This rod links a 40 mm air piston to a guided ram. Heights are from the rod's lower end.

- Piston: 12 mm bore from 0 to 2.6, then an O-ring seat 14.4 wide up to 4.5. The O-ring is 12 × 1.5. An M6 screw enters 9.5 mm from below.
- Rod bush, 16 mm bore: it spans 22 to 30 with the rod down and 7 to 15 with it up.
- Rod seal: reaches 34 with the rod down. Its free lip is 15.4 in diameter and slips over the upper end at assembly.
- Ram: its pocket, 13.7 × 16 and 4.5 deep, rests on the rod at 41. It must stop the rod turning, yet float at least 0.3 mm each way. An M8 shoulder screw with 13 mm of thread enters from above.

Push and pull reach 3.2 kN at the stops. Dry air, 400 a year.

A seal and a lined bush both want a hard, smooth, rust-free surface, so I choose stainless 420: turned, flats milled, running length induction hardened and ground to 15.96. That diameter reaches up to 34.3, just past the seal.

Above it a shallow ramp drops to a 15 mm end. The seal's 15.4 lip passes this end, with its two flats, without touching an edge, and the ramp then opens it gently. The flats are 13 across, which gives 0.35 mm of float each way in the pocket.

The lower pilot is 11.96 by 4.7. It bears with its end, so the shoulder stays 0.2 clear and only closes the O-ring's seat. A 0.8 radius eases its root. The weakest section is the pilot around the M6 thread: 3200 / 84 mm² = 38 MPa. The M8 thread is 15 deep and the M6 12.

The model, in FreeCAD:

```python
"""Piston rod."""

import math
import FreeCAD as App
import Part
from FreeCAD import Vector

EDGE = 0.4  # broken edges
LEAD = 0.5  # lead-in of bores and spigots
SMALL_LEAD = 0.3  # the same at the pilot's end and the shoulder's edge
BURR = 0.2  # mouths of the two threads
PLAY = 0.04  # off the diameter of a pilot or a running shaft
RUN_OUT = 2  # pitches drilled below a blind thread
POINT = 140  # drill point
RAMP_L = 1.4
ROD_D, ROD_L = 16, 41
PILOT_D, PILOT_L, PILOT_R = 12, 4.7, 0.8  # the rod's pilot bears with its end; its shoulder only closes the O-ring's seat
PISTON_SCREW_D = 6
PISTON_SCREW_PITCH = 1
PISTON_SCREW_THREAD = 12
ROD_END_D, ROD_END_L = 15, 5.3  # the flats lie on an end that passes the rod seal's lip without touching it
ROD_FLATS, ROD_FLATS_L, ROD_FLATS_LEAD = 13, 5, 0.6
ROD_THREAD_D, ROD_THREAD_PITCH, ROD_THREAD = 8, 1.25, 15


def turned(outline):
    """The half section of a round piece, from its (diameter, z) corners."""
    corners = [Vector(d / 2, 0, z) for d, z in outline]
    return Part.Face(Part.makePolygon(corners + corners[:1]))


def point(d):
    return d / 2 / math.tan(math.radians(POINT / 2))


def blind_hole(d, depth, drill, drilled, mouth=EDGE):
    """A tapped or reamed hole down from z = 0, with its countersink and the drill's run-out."""
    section = turned([(0, 0), (d + 2 * mouth, 0), (d, -mouth), (d, -depth), (drill, -depth), (drill, -drilled), (0, -drilled - point(drill))])
    return section.revolve(Vector(0, 0, 0), Vector(0, 0, 1), 360)


def tapped_hole(d, pitch, depth, mouth=EDGE):
    return blind_hole(d, depth, round(d - pitch, 1), depth + RUN_OUT * pitch, mouth)


d, pilot = ROD_D - PLAY, PILOT_D - PLAY
outside = turned([(0, 0), (pilot - 2 * SMALL_LEAD, 0), (pilot, SMALL_LEAD), (pilot, PILOT_L), (d - 2 * SMALL_LEAD, PILOT_L), (d, PILOT_L + SMALL_LEAD),
                  (d, ROD_L - ROD_END_L - RAMP_L), (ROD_END_D, ROD_L - ROD_END_L), (ROD_END_D, ROD_L - LEAD), (ROD_END_D - 2 * LEAD, ROD_L), (0, ROD_L)])
coupling_thread = tapped_hole(ROD_THREAD_D, ROD_THREAD_PITCH, ROD_THREAD, BURR)
piston_thread = tapped_hole(PISTON_SCREW_D, PISTON_SCREW_PITCH, PISTON_SCREW_THREAD, BURR)

rod = outside.revolve(Vector(0, 0, 0), Vector(0, 0, 1), 360)
pilot_root = [e for e in rod.Edges if isinstance(e.Curve, Part.Circle)
              and abs(e.Curve.Center.z - PILOT_L) < 1e-4 and abs(e.Curve.Radius - pilot / 2) < 1e-4]
rod = rod.makeFillet(PILOT_R, pilot_root)
rod = rod.cut(coupling_thread.translated(Vector(0, 0, ROD_L)))
rod = rod.cut(piston_thread.rotated(Vector(0, 0, 0), Vector(1, 0, 0), 180))

corners = [(-ROD_FLATS_LEAD, 0), (0, -ROD_FLATS_LEAD), (0, -ROD_FLATS_L), (ROD_D, -ROD_FLATS_L), (ROD_D, 0), (-ROD_FLATS_LEAD, 0)]
flat = Part.Face(Part.makePolygon([Vector(ROD_FLATS / 2 + x, -ROD_D, ROD_L + z) for x, z in corners]))
flat = flat.extrude(Vector(0, 2 * ROD_D, 0))
rod = rod.cut(flat).cut(flat.mirror(Vector(0, 0, 0), Vector(1, 0, 0)))

result = rod
Part.show(result)
```
